This piston drives the rods of an air cylinder with a 40 mm bore. The faces of the end covers stand 74 mm apart, and it must travel at least 50 mm between them.

It is clamped with 10 kN between two rod shoulders, 15.6 mm across. An 11 mm pilot on one rod passes through it. The rods themselves are 16 mm.

It carries a two-way seal 40 x 32 x 3.6, a magnet ring 39 x 32 x 4.8 and a wear ring 39.7 x 37 x 5.8.

Each cover has a recess on the axis, 21.5 mm wide and 25.5 mm deep. A seal for a 20 mm plunger sits in it, its 19.1 mm lip 3.2 mm below the cover's face. The piston must close that seal over the last 20 mm of travel. We need 20,000 a year.

Everything here is round about one axis, so the piston is turned from 6061-T6 bar in one piece with its two plungers.

The body is 23.5 mm long and leaves 50.5 mm of travel. It holds grooves 4, 5 and 6 mm wide with at least 1.75 mm between and beside them. At 39.3 mm across it stays 0.35 mm off the bore.

Each plunger is a 20 mm hub, 25 mm long, ending 0.5 mm short of the recess floor. Its nose tapers to 17.8 mm over 2 mm, so it enters the 19.1 mm lip without catching. Its 16.2 mm bore passes over the rod, letting the rod shoulder bear on the body. That contact is 85 mm²: 10,000 / 85 = 118 MPa.

The model, in build123d:

```python
"""Piston."""

from build123d import *

BORE = 40
STROKE = 50
OVERRUN = 0.5  # extra room for the piston, so that the stroke is never short of its rating
BODY_L = 93 + STROKE
COVER_L = 27.5
SPIGOT_L = 7
BARREL_L = BODY_L - 2 * COVER_L
PISTON_D, PISTON_L = BORE - 0.7, BARREL_L - 2 * SPIGOT_L - STROKE - OVERRUN
HUB_D, HUB_L, HUB_NOSE_D, HUB_NOSE_L, HUB_BORE = 20, 25, 17.8, 2, 16.2
PISTON_BORE, PISTON_LEAD = 11, 0.3
SEAL_GROOVE, MAGNET_GROOVE, WEAR_GROOVE = (32, 4, -7.5), (32, 5, -0.5), (37, 6, 7)  # root diameter, width, middle


def section(*points):
    """Half section through the z axis, from (diameter, z) points."""
    with BuildSketch(Plane.XZ) as half:
        Polygon(*[(d / 2, z) for d, z in points], align=None)
    return half.sketch


def groove(root, outside, width, middle):
    return section((root, middle - width / 2), (outside, middle - width / 2), (outside, middle + width / 2), (root, middle + width / 2))


PISTON_END = PISTON_L / 2 + HUB_L
PISTON_OUTSIDE = [(HUB_NOSE_D, PISTON_END), (HUB_D, PISTON_END - HUB_NOSE_L), (HUB_D, PISTON_L / 2),
                  (PISTON_D - 2 * PISTON_LEAD, PISTON_L / 2), (PISTON_D, PISTON_L / 2 - PISTON_LEAD)]
PISTON_INSIDE = [(HUB_BORE, PISTON_END), (HUB_BORE, PISTON_L / 2), (PISTON_BORE + 2 * PISTON_LEAD, PISTON_L / 2), (PISTON_BORE, PISTON_L / 2 - 1)]

with BuildPart() as piston:
    revolve(section((PISTON_BORE, 0), *PISTON_INSIDE[::-1], *PISTON_OUTSIDE, (PISTON_D, 0)))
    mirror(about=Plane.XY)
    for root, width, middle in (SEAL_GROOVE, MAGNET_GROOVE, WEAR_GROOVE):
        revolve(groove(root, BORE, width, middle), mode=Mode.SUBTRACT)

result = piston.part
```
